- Stiffens a robot's top plate under the mast that carries its touch screen.
- Datum: centre of the mast's four M6 screws, at the top plate's underside. The screws are 6 mm ahead and behind, and 75 mm to each side.
- The top plate is 4 mm steel. A large opening in it begins 157 mm behind the datum.
- Someone leaning on the screen gives 93 N m, forward or back.
- Eight cables come down through a slot 100 x 20 mm, centred 1 mm ahead of the datum, and run to the rear. They must stay up out of the scanners' view.
- Scanners stand from 35 mm below the datum downward. Two columns leave 234 mm between them. A hexagon pillar, 22 mm over its corners, stands under the plate 63 mm behind the datum and 118 mm to the left.
- 400 a year, dry indoor use.

The moment comes in over screws only 12 mm apart and has to spread into a thin plate. A flat 4 mm strip hardly helps; folding its edges down does. I cut S355 by laser and bend it twice into a channel 208 mm wide and 30 deep. Its second moment of area is about 50,300 mm⁴, against 1,110 for the flat strip.

The weakest section runs through the cable slot and two mast screws, where about 42,400 mm⁴ are left. There 93,000 x 22.7 / 42,400 gives 50 MPa.

The channel is 168 mm long and ends just short of the plate's opening. Four more M6 holes, 55 and 135 mm behind the datum, tie it to the plate over that length. At 30 mm deep it stays 5 mm above the scanners, and at 208 wide it passes between the columns, and 3 mm clear of the pillar's corners. The cables run inside it, hidden by its flanges.

The model, in build123d:

```python
"""Mast foot. A channel under the top plate that takes the mast's bending, and ducts its cables above the scan plane.
In the robot's axes: -x is the front, z = 0 is the floor, and the brief's datum lies at (-325, 0, 320)."""

import math
from build123d import *

CLEAR = {3: 3.4, 4: 4.5, 5: 5.5, 6: 6.6, 8: 9}  # ISO 273, medium


def four(x, y, at=(0, 0)):
    return [(at[0] + i * x, at[1] + k * y) for i in (-1, 1) for k in (-1, 1)]


def pair(x, y):
    return [(x, -y), (x, y)]


RIM_PLAN = (348, 231, 75, 4500, 1400)
TOP_Z = 320
TOP_T = 4
MAST_FRONT = -347
MAST_WEB_Y = 75
MAST_PORT_XS = (-331, -319)
MAST_PORTS = [p for x in MAST_PORT_XS for p in pair(x, MAST_WEB_Y)]
MAST_WAY = (-326, 20, 100)  # cable way: x, length, width
FOOT_X, FOOT_Y, FOOT_Z, FOOT_SCREWS = -172, 104, 290, four(40, 75, (-230, 0))


def rounded_edges(points):
    """Lines through points, with an arc at each point that has a radius."""
    edges, last = [], Vector(points[0][:2])
    for before, here, after in zip(points, points[1:], points[2:]):
        corner, r = Vector(here[:2]), here[2] if len(here) > 2 else 0
        a, b = ((Vector(p[:2]) - corner).normalized() for p in (before, after))
        half = math.radians(a.get_angle(b)) / 2
        start, end = (corner + way * (r / math.tan(half)) for way in (a, b))
        edges.append(Edge.make_line(last, start))
        if r:
            edges.append(Edge.make_three_point_arc(start, corner + (a + b).normalized() * (r / math.sin(half) - r), end))
        last = end
    return [*edges, Edge.make_line(last, Vector(points[-1][:2]))]


def beside(points, by):
    """The same run of lines and arcs, moved to its left."""
    ways = [(Vector(q[:2]) - Vector(p[:2])).normalized() for p, q in zip(points, points[1:])]
    moved = []
    for p, a, b in zip(points, [ways[0], *ways], [*ways, ways[-1]]):
        middle = (a + b).normalized()
        q = Vector(p[:2]) + Vector(-middle.Y, middle.X) * (by / middle.dot(a))
        moved.append((q.X, q.Y, *[r - by * math.copysign(1, a.cross(b).Z) for r in p[2:]]))
    return moved


def wall(points, near, far):
    one, other = beside(points, near), beside(points, far)
    ends = [Edge.make_line(one[k][:2], other[k][:2]) for k in (0, -1)]
    face = Face(Wire([*rounded_edges(one), ends[1], *rounded_edges(other), ends[0]]))
    return face if face.normal_at().Z > 0 else -face


def bent(points, t, radius=None):
    """Section of bent sheet about its middle line. The inside radius is one thickness, unless given."""
    r = (radius or t) + t / 2
    return wall([points[0], *[(*p, r) for p in points[1:-1]], points[-1]], -t / 2, t / 2)


def circles(*groups):
    """Circles for holes: each group is a diameter and its centres."""
    with BuildSketch() as sketch:
        for d, centres in groups:
            with Locations(*centres):
                Circle(d / 2)
    return sketch.sketch


def mast_way():
    return Pos(MAST_WAY[0], 0) * Rot(0, 0, 90) * Face(Wire(rounded_edges([(0, -MAST_WAY[1] / 2), *[(i * MAST_WAY[2] / 2, k * MAST_WAY[1] / 2, 6) for i, k in ((1, -1), (1, 1), (-1, 1), (-1, -1))], (0, -MAST_WAY[1] / 2)]))).clean()


def mast_front(y):
    return MAST_FRONT + RIM_PLAN[4] - math.sqrt(RIM_PLAN[4] ** 2 - y * y)


y, web = FOOT_Y - TOP_T / 2, TOP_Z - TOP_T / 2
with BuildPart() as foot:
    front = mast_front(FOOT_Y) + 3
    extrude(Plane.YZ.offset(front) * bent([(-y, FOOT_Z), (-y, web), (y, web), (y, FOOT_Z)], TOP_T), FOOT_X - front, dir=(1, 0, 0))
    extrude(mast_way(), TOP_Z, dir=(0, 0, 1), mode=Mode.SUBTRACT)
    extrude(circles((CLEAR[6], MAST_PORTS + FOOT_SCREWS)), TOP_Z, mode=Mode.SUBTRACT)

result = foot.part
```
